For an acceptance cut, a V8 engine block of 45 kg rests in a nest on top of a welded stand. Design the nest. The datum is the block's crank axis, which lies in its flat pan face.

- With one deck level, the pan face leans at 45° and looks down. It ends 102 mm below the axis, measured along the slope.
- There it meets the lower bank's side wall, which is level and runs outward. The corner between them has a 20 mm radius.
- Two master holes in the pan face, for 16 mm pins and 24 mm deep, lie 78 mm up the slope from the axis and 200 mm apart.
- The post is a 90 mm square steel tube, cut at 45°, centred under the axis and welded to the nest.
- The cutter pushes sideways with up to 550 N, 230 mm above the axis.
- The block is lifted in and out by crane.
- 150 stands a year.

The block needs two faces at 45° to each other, in line along its length, two pins, and screws that hold it down. One bent plate gives both faces without a weld between them, and S235 welds to the post.

It is laser-cut from 12 mm plate, 270 mm wide, so that there are 35 mm from each pin's centre to the edge. The sloping leg runs from 104 mm above the axis to the corner at 102 mm below, and the level shelf is 100 mm long. The bend's inner radius is 12 mm, less than the block's 20, so the block rests on the flats and not in the corner.

Two 16 mm holes are reamed through the sloping leg. In 12 mm of steel a 32 mm pin is held firmly and stands out 20 mm, short of the master hole's 24.

Its weight alone would not hold the block down. Along it, 550 N × 0.3 m tips more than 441 N × 0.135 m holds: 165 N m against 60. It would tip from about 200 N, so two M8 × 30 screws hold it as well.

They go in from below, through two 9 mm holes in the sloping leg. These lie in line with the pins, 120 mm apart, where the post leaves room for the key. The block's designer is asked for two M8 threads to suit, 20 mm deep, in the pan face: 78 mm up the slope from the axis, and each 40 mm inward from a master hole. At 20 N m each screw pulls with about 12 kN, 8.5 kN of it downward. The screw farther from the edge on which the block would tip holds 8.5 kN × 0.195 m by itself, about 1,650 N m against the cutter's 165. No cut starts before both are tight, and both come out before the crane lifts.

The part in FreeCAD (millimetres):

```python
"""Fixture plate, drawn with its sloping leg flat.

The origin is on the crank's axis, midway between the pins; x runs along the block, y down the slope and z away from the block.
"""

import math
import FreeCAD as App
import Part
from FreeCAD import Vector


def polar(radius, angle):
    return Vector(0, radius * math.cos(math.radians(angle)), radius * math.sin(math.radians(angle)))


ENGINE_FLANK = 72
FIXTURE_SHEET = 12
NEST_WIDTH, NEST_TOP, NEST_KNEE, NEST_SHELF, NEST_BEND, NEST_ANGLE = 270, -104, ENGINE_FLANK * math.sqrt(2), 100, 12, 45
NEST_PINS = [(-100, -78), (100, -78)], 16
NEST_SCREWS = [(-60, -78), (60, -78)], 9  # M8, from below into the block


thick, side = FIXTURE_SHEET, -NEST_WIDTH / 2
knee = Vector(side, NEST_KNEE, 0)
tip = knee + polar(NEST_SHELF, -NEST_ANGLE)
under = tip + polar(thick, 90 - NEST_ANGLE)

# Both faces of the sheet bend about the same centre
centre = knee - Vector(0, NEST_BEND * math.tan(math.radians(NEST_ANGLE / 2)), NEST_BEND)
angles = (90, 90 - NEST_ANGLE / 2, 90 - NEST_ANGLE)
inner = [centre + polar(NEST_BEND, angle) for angle in angles]
outer = [centre + polar(NEST_BEND + thick, angle) for angle in reversed(angles)]
low, high = Vector(side, NEST_TOP, 0), Vector(side, NEST_TOP, thick)

profile = Part.Wire([
    Part.LineSegment(low, inner[0]).toShape(),
    Part.Arc(*inner).toShape(),
    Part.LineSegment(inner[2], tip).toShape(),
    Part.LineSegment(tip, under).toShape(),
    Part.LineSegment(under, outer[0]).toShape(),
    Part.Arc(*outer).toShape(),
    Part.LineSegment(outer[2], high).toShape(),
    Part.LineSegment(high, low).toShape(),
])
nest = Part.Face(profile).extrude(Vector(NEST_WIDTH, 0, 0))

holes = [Part.makeCylinder(d / 2, thick, Vector(x, y, 0)) for points, d in (NEST_PINS, NEST_SCREWS) for x, y in points]
nest = nest.cut(holes)

result = nest
Part.show(result)
```
